Where a joystick passes through a console's control surface, the deck has a 25 mm hole that lets crumbs fall into the switches. A cover is needed.

1. It lies on flat, glossy acrylic round the hole.
2. The stick is 9 mm in diameter there. It tilts about a point 4 mm below the acrylic's surface, by 8 degrees straight and 11.2 degrees on the diagonals, and must never touch the cover.
3. The stick's upper part is often unscrewed and the console carried on its side; the cover must stay in place.
4. A lid closes 10 mm above the acrylic.
5. Dry rooms; splashes needn't be kept out.
6. 4,000 a year.

A loose disc sliding on the stick would fall off once the upper part is removed. This one is fixed: a flat ring of black, self-adhesive ABS, 1 mm thick, cut on a steel-rule die.

The hole follows from the diagonal tilt. At the ring's top face, 5 mm above the tilting point, the stick moves 5 x tan 11.2° = 1.0 mm sideways and its half-width is 4.6 mm. That makes 5.6 mm, so a 12 mm hole leaves 0.4 mm. Nothing on the flat acrylic centres the ring, and sticking it down by eye could use that up. So it is pressed down round a loose sleeve, 9.1 mm inside and 11.8 mm outside, slipped over the upright stick while the upper part is off. That keeps it within 0.05 + 0.1 = 0.15 mm of the stick's centre; the sleeve is then lifted away.

Outside, 34 mm gives the adhesive a 4.5 mm wide ring of acrylic round the 25 mm opening.

At rest a 1.5 mm gap remains round the stick. It keeps larger crumbs out but doesn't stop liquid.

The model, in OpenSCAD:

```openscad
// Dust disc.

$fn = 96;

disc_d = 34;
disc_hole = 12;  // the hole clears the stick at full tilt
disc_t = 1;

eps = 0.01;

difference() {
    cylinder(d = disc_d, h = disc_t);
    translate([0, 0, -eps])
        cylinder(d = disc_hole, h = disc_t + 2 * eps);
}
```
